Between the feed shaft and the swing crank of a ball launcher runs one intermediate gear. It passes the motion on without changing the overall ratio.

- Driver: 20 teeth, module 0.8, 20° pressure angle, no profile shift, acetal; 17.6 mm from this gear's axis.
- Driven gear: 40 teeth of the same form, also acetal; 25.6 mm away on the opposite side.
- Both neighbours are 6 mm wide and level with each other.
- It turns on a fixed 3 mm steel pin, between two faces 6.5 mm apart.
- The driver turns at up to 80 rpm.
- Tooth load is about 5 N in normal running and 73 N if the swing is blocked.
- It runs dry and should be quiet; no maintenance for 300 hours.
- 4,000 a year.

The two centre distances settle the teeth: (20 + z) x 0.4 = 17.6 gives 24, and 24 with 40 gives 25.6. The gear is 6 mm wide, like its neighbours, and has 0.5 mm of end play.

Both neighbours are acetal, so this one is PA6; unlike plastics wear less against each other when dry. A blocked swing puts 73 N on a tooth, about 73 / (6 x 0.8 x 0.34) = 45 MPa at its root, which nylon can take for a moment. Normal running is a fifteenth of that.

Moulding gives teeth and bore in one piece of steel, so they stay concentric. A ring 3 mm deep is left out between hub and rim. It keeps both near 2 mm thick, so the teeth shrink evenly. The bore is 3.12 mm, a free fit on the pin, with a small chamfer. The teeth are thinned slightly for backlash.

The part in build123d (millimetres):

```python
"""Idler."""

import math
from build123d import *

LAND = 2.8
SIDE = Plane.XZ
MODULE = 0.8
IDLER = 24
PIN_D = 3
SWING_GEAR_Z = (142.2, 148.2)


def polar(at, r, angle):
    return at[0] + r * math.cos(math.radians(angle)), at[1] + r * math.sin(math.radians(angle))


def discs(d, points=((0, 0),)):
    with BuildSketch() as s, Locations(*points):
        Circle(d / 2)
    return s.sketch


def shape(points, r=0, inset=0):
    if sum(a[0] * b[1] - a[1] * b[0] for a, b in zip(points, [*points[1:], points[0]])) < 0:
        points = points[::-1]
    with BuildSketch() as s:
        Polygon(*points, align=None)
        if inset:
            offset(amount=-inset, kind=Kind.INTERSECTION)
        if r:
            fillet(s.vertices(), r)
    return s.sketch


def teeth(count, module=MODULE, shift=0):
    """An involute gear of 20 degrees, a tooth on +x, thinned by 0.08 modules for backlash."""
    pressure, pitch = math.radians(20), module * count / 2
    base, tip, root = pitch * math.cos(pressure), pitch + module * (1 + shift), pitch - module * (1.25 - shift)
    involute = lambda a: math.tan(a) - a
    half = lambda r: math.degrees((math.pi / 2 + 2 * shift * math.tan(pressure) - 0.08) / count + involute(pressure) - involute(math.acos(base / max(r, base))))
    foot = max(base, root)
    flank = lambda r, side, turn=0: polar((0, 0), r, turn + side * half(r))
    with BuildLine() as tooth:
        for side in (-1, 1):
            ThreePointArc(flank(foot, side), flank((foot + tip) / 2, side), flank(tip, side))
            if root < base:
                Line(flank(root, side), flank(foot, side))
        Line(flank(tip, -1), flank(tip, 1))
        Line(flank(root, 1), flank(root, -1, 360 / count))
    with BuildSketch() as s:
        make_face([e.rotate(Axis.Z, k * 360 / count) for k in range(count) for e in tooth.edges()])
    return s.sketch


def prism(sketch, z0, z1, taper=0.0, on=Plane.XY, edge=0):
    """A sketch extruded from height z0 to z1 of a plane. It narrows by taper on the way; edge rounds its far end."""
    with BuildPart() as p:
        extrude(sketch, amount=abs(z1 - z0), dir=(0, 0, 1), taper=taper)
        if edge:
            fillet(p.edges().group_by(Axis.Z)[-1], edge)
    return (p.part if z1 > z0 else p.part.mirror(Plane.XY)).moved(on.offset(z0).location)


def pad(*args, **words):
    add(prism(*args, **words))


def pocket(*args, **words):
    add(prism(*args, **words), mode=Mode.SUBTRACT)


def turned(profile, r=0):
    """Points (radius, z) revolved about z."""
    with BuildPart() as p:
        revolve(shape(profile, r).moved(SIDE.location), Axis.Z)
    return p.part


def seat(d, points, z0, z1, lead=0.4, land=LAND):
    """Bores from z0 to z1: a lead-in chamfer, a drafted length and a parallel land."""
    way, drafted = math.copysign(1, z1 - z0), abs(z1 - z0) - lead - land
    mouth = d / 2 + max(drafted, 0) * math.tan(math.radians(0.7))
    bore = turned([(0, z0), (mouth + lead, z0), (mouth, z0 + way * lead), *([(d / 2, z1 - way * land)] if drafted > 0 else []), (d / 2, z1), (0, z1)])
    add([bore.moved(Pos(*p)) for p in points], mode=Mode.SUBTRACT)


low, top = SWING_GEAR_Z
with BuildPart() as p:
    pad(teeth(IDLER), low, top)
    pocket(discs(13) - discs(7), top, top - 3)
    seat(PIN_D + 0.12, [(0, 0)], low, top, 0.3, 6)

result = p.part
```
